- Output of a worm gearbox, driving a car's axle gear: 143 N m at 35 rpm, 286 N m if the car is blocked.
- Datum: the face of the gearbox's hollow shaft on the gear's side; distances run toward the gear.
- Hollow shaft: bore 28, 120 long, key 8 × 7 × 80 in its middle. An M10 screw at the far end draws the shaft in.
- Bearing 6208 (40 × 80 × 18) sits from 7 to 25, in a plate. A spacer fills the 7 mm before it; its bore is 34 for the first 3 mm and 40.2 beyond.
- Mating gear: 60 teeth, module 3, 20°, teeth from 33 to 57, centres 126 apart. The flange of its wheel, 200 across, begins at 60.
- The part is fitted through the plate's bore of 80, teeth first.
- Open, brushed with grease; reversing. 12 a year.

Centres of 126 with 60 teeth leave 24 for the pinion. It is 78 over the tips and passes the bore of 80. Cutting the teeth on the shaft saves a joint that would have to carry 286 N m. They are 26 wide, 1 more than the gear at each side, and end 2 short of the wheel's flange.

Blocked, the teeth push with 8.5 kN, 29 from the bearing's middle. At the step down to 28 about 206 N m of bending remain, which is 96 MPa. The torque adds 66 MPa of shear there, which makes an equivalent stress of about 150 MPa. A ground fillet of R4 eases that step, inside the spacer's bore. 42CrMo4 suits both the notch and the teeth, which are induction hardened to 54 HRC.

The bearing seat is 40.01 for a light press fit, against a shoulder of 48. The shaft is 118 long, 2 short of the hollow shaft, so the end screw clamps that and not the shaft's own end.

The keyway's corners have R0.2. The key's edges are broken by only 0.25 to 0.4, so on corners of R0.5 it would ride 0.1 to 0.25 above the floor.

The model, in build123d:

```python
"""Pinion shaft."""

from math import acos, cos, pi, radians, sin, tan
from build123d import *

G38_D = 16.66
G38_PITCH = 1.337
PITCH = {4: 0.7, 6: 1, 8: 1.25, 10: 1.5, 12: 1.75, 16: 2, 24: 3, G38_D: G38_PITCH}
CORE = {4: 3.3, 6: 5, 8: 6.8, 10: 8.5, 12: 10.2, 16: 14, 24: 21, G38_D: 15.25}  # core holes
LEAD_IN = 1  # chamfer at the mouth of a seat
SIDE_T = 30
SIDE_IN = 160
SIDE_OUT = SIDE_IN + SIDE_T
CENTRE_D = 8
CENTRE_DEPTH = CENTRE_D / 2 / tan(radians(30))
WHEEL_FLANGE_T = 12
HUB_L = 16
RAIL_GAUGE, FLANGE_PLAY = 478, 2  # the wheels measure 474 over their flanges, and run between flat rails 40 wide
WHEEL_Y = RAIL_GAUGE / 2 - FLANGE_PLAY - WHEEL_FLANGE_T - HUB_L
MODULE = 3
PRESSURE_ANGLE = 20
BACKLASH = 0.15
PINION_TEETH = 24
PINION_FILLET = 1.3
GEAR_W, GEAR_FACE = 27, 24
GEAR_Y = WHEEL_Y + HUB_L - GEAR_W
PINION_W, PINION_NECK_D = GEAR_FACE + 2, 48  # the neck is the abutment of a 6208
PINION_BEARING, PINION_BEARING_CORNER = (40, 80, 18), 1  # 6208-2RS: bore, outside, width
PINION_SEAT_D, PINION_STEP_Z, PINION_STEP_R = PINION_BEARING[0] + 0.01, 4, 4  # shaft seat 6208, k5; a ground fillet leads up to it
BOX_FACE = 57
SLEEVE_BORE = 28
SLEEVE_L = 120
BOX_SEAT_DEPTH = 2
BOX_Y = SIDE_IN + BOX_SEAT_DEPTH - BOX_FACE
PINION_SHAFT_D, PINION_SHAFT_L = SLEEVE_BORE - 0.02, SLEEVE_L - 2  # keyed shaft 28, g6
PINION_NECK_L = GEAR_Y - (PINION_W - GEAR_FACE) / 2 - BOX_Y - SLEEVE_L / 2
PINION_SHOULDER_Z = SIDE_OUT - BOX_Y - SLEEVE_L / 2
KEY_W, KEY_H, KEY_L, KEY_DEPTH, KEY_ROOT_R = 8, 7, 80, 4, 0.2  # DIN 6885
KEY_GRIP = 0.03  # the keyway is P9
PINION_SCREW = 10
PINION_TAP_DEPTH = 24
PINION_CENTRE_D = 13
DOWN = (Align.CENTER, Align.CENTER, Align.MAX)


def section(*corners):
    """Half section of a turned piece, from corners (diameter, z) or (diameter, z, radius)."""
    with BuildSketch(Plane.XZ) as half:
        Polygon(*[(d / 2, z) for d, z, *_ in corners], align=None)
        for d, z, radius in [corner for corner in corners if len(corner) == 3]:
            fillet(half.vertices().sort_by_distance((d / 2, z, 0))[0], radius)
    return half.sketch


def drilled(d, depth):
    """A blind hole, from z = 0 down, with the drill's point."""
    with BuildPart() as hole:
        revolve(section((0, 0), (0, -depth - 0.3 * d), (d, -depth), (d, 0)), Axis.Z)
    return hole.part


def core_depth(d, depth):
    return depth + 3 * PITCH[d]


def blind_tap(d, depth):
    """A blind tapped hole, from z = 0 down, with the core drill's run-out and point."""
    core = drilled(CORE[d], core_depth(d, depth))
    with BuildPart() as hole:
        add(core)
        Cylinder(d / 2, depth, align=DOWN)
    return hole.part


def tooth_gaps(teeth, root_fillet, z=0):
    """The gaps between involute spur teeth, with a tooth on +x."""
    pitch_r = MODULE * teeth / 2
    base_r, root_r, out_r = pitch_r * cos(radians(PRESSURE_ANGLE)), pitch_r - 1.25 * MODULE, pitch_r + 1.1 * MODULE
    low_r = max(base_r, root_r)

    def involute(r):
        angle = acos(min(base_r / r, 1))
        return tan(angle) - angle

    def point(side, r):
        half = (pi * MODULE / 2 + BACKLASH) / (2 * pitch_r) - involute(pitch_r) + involute(r)
        return r * cos(side * half), r * sin(side * half)

    with BuildSketch() as gap:
        with BuildLine():
            for side in (-1, 1):
                for start, end in ((low_r, pitch_r), (pitch_r, out_r)):
                    ThreePointArc(*[point(side, r) for r in (start, (start + end) / 2, end)])
                if low_r > root_r:
                    Line(point(side, root_r), point(side, low_r))
            for r in (root_r, out_r):
                ThreePointArc(*[point(side, r) for side in (-1, 0, 1)])
        make_face()
        fillet(gap.vertices().sort_by(Axis.X)[:2], root_fillet)
    with BuildSketch(Plane.XY.offset(z)) as gaps:
        with PolarLocations(0, teeth, 180 / teeth):
            add(gap.sketch)
    return gaps.sketch


def pinion_blank(stock=0):
    """Its tapped end has a 60 degree centre. stock: what is left on the diameters of shaft and bearing seat for grinding."""
    d, seat, end, top = PINION_SHAFT_D + stock, PINION_SEAT_D + stock, -PINION_SHAFT_L, PINION_NECK_L + PINION_W
    tip_d, tap, lead = MODULE * (PINION_TEETH + 2), blind_tap(PINION_SCREW, PINION_TAP_DEPTH), LEAD_IN + stock / 2
    with BuildPart() as blank:
        revolve(section((0, end + CENTRE_DEPTH * PINION_CENTRE_D / CENTRE_D), (PINION_CENTRE_D, end), (d - 2 * lead, end), (d, end + lead),
                        (d, PINION_STEP_Z, PINION_STEP_R), (seat - 2 * lead, PINION_STEP_Z), (seat, PINION_STEP_Z + lead),
                        (seat, PINION_SHOULDER_Z, PINION_BEARING_CORNER), (PINION_NECK_D, PINION_SHOULDER_Z), (PINION_NECK_D, PINION_NECK_L, 2),
                        (tip_d, PINION_NECK_L), (tip_d, top), (CENTRE_D, top), (0, top - CENTRE_DEPTH)), Axis.Z)
        with Locations(Location((0, 0, end), (180, 0, 0))):
            add(tap, mode=Mode.SUBTRACT)
    return blank.part


blank = pinion_blank()
with BuildPart() as shaft:
    add(blank)
    extrude(tooth_gaps(PINION_TEETH, PINION_FILLET, PINION_NECK_L), PINION_W, mode=Mode.SUBTRACT)
    with BuildSketch(Plane.YZ.offset(SLEEVE_BORE / 2 - KEY_DEPTH)):
        with Locations((0, -SLEEVE_L / 2)):
            SlotCenterToCenter(KEY_L - KEY_W, KEY_W - KEY_GRIP, rotation=90)
    extrude(amount=KEY_H, mode=Mode.SUBTRACT)
    fillet(shaft.edges(Select.LAST).group_by(Axis.X)[0], KEY_ROOT_R)

result = shaft.part
```
